Pallet rollers run along a hollow steel track, 100 mm wide, 40 high, with 5 mm walls. At one place a chain sprocket comes up through it, in a window 240 long and 46 wide that is cut through top and bottom. Past this window the track needs help to carry the rollers; design that reinforcement.

Measure across the track from the edge that faces the pallet. The rollers' treads cover the first 26. The window begins at 39, and the sprocket's hub turns 3 beyond that line. The track is held along its opposite edge only, so the window cuts the rollers' strip off from its support. The top must stay flat and clear, and the track's ends are open before assembly.

Ten rollers share 5,630 kg, so 5.5 kN each on average. Allow for 11 kN if only half of them bear. Each machine has two such places, which makes 200 pieces a year.

The rollers need their flat top, and the sprocket fills the window, so the strip is carried from inside the track, under the treads. A square bar fits there: 28 x 28 in an inside height of 30, which lets it slide in from the track's end. It lies against the top wall, flush with the window's edge, and is welded along it at top and bottom.

Taken alone, over the 240 window, the bar sees 5,500 x 240 / 4 over 28³ / 6 = 90 MPa, and 180 with 11 kN on it. At this thickness S235 yields at 225. A 20 mm bar would reach 248 under the ordinary load.

It is 400 long, so 80 at each end lies in uncut track. No weld reaches these ends, and they hang 2 above the bottom wall, so they hand no load down, and a seam at the top alone would also have to keep the bar from rolling. A second seam therefore runs along the window's lower edge, across that gap of 2, and is ground flush, since the hub turns 3 away. Bar and strip then form a closed box, and the strip's own walls lead the load into the full section: with their 6,000 mm³ they see 5,500 x 240 / 4 / 6,000 = 55 MPa in bending, and 110 with 11 kN. Sawn bar needs no other machining.

The model, in CadQuery:

```python
"""Track bridge. Inside the track, welded along the window's upper and lower edges: it carries the rollers past the sprocket.

The origin is the middle of its top face, which lies against the track's top wall, 25 from the edge that faces the pallet.
"""

import cadquery as cq

TRACK_BRIDGE = (400, 28, 28)  # the lower seam bridges the gap of 2 under it, and is ground flush

bridge = cq.Workplane("XY").workplane(offset=-TRACK_BRIDGE[2]).rect(*TRACK_BRIDGE[:2]).extrude(TRACK_BRIDGE[2])

result = bridge
```
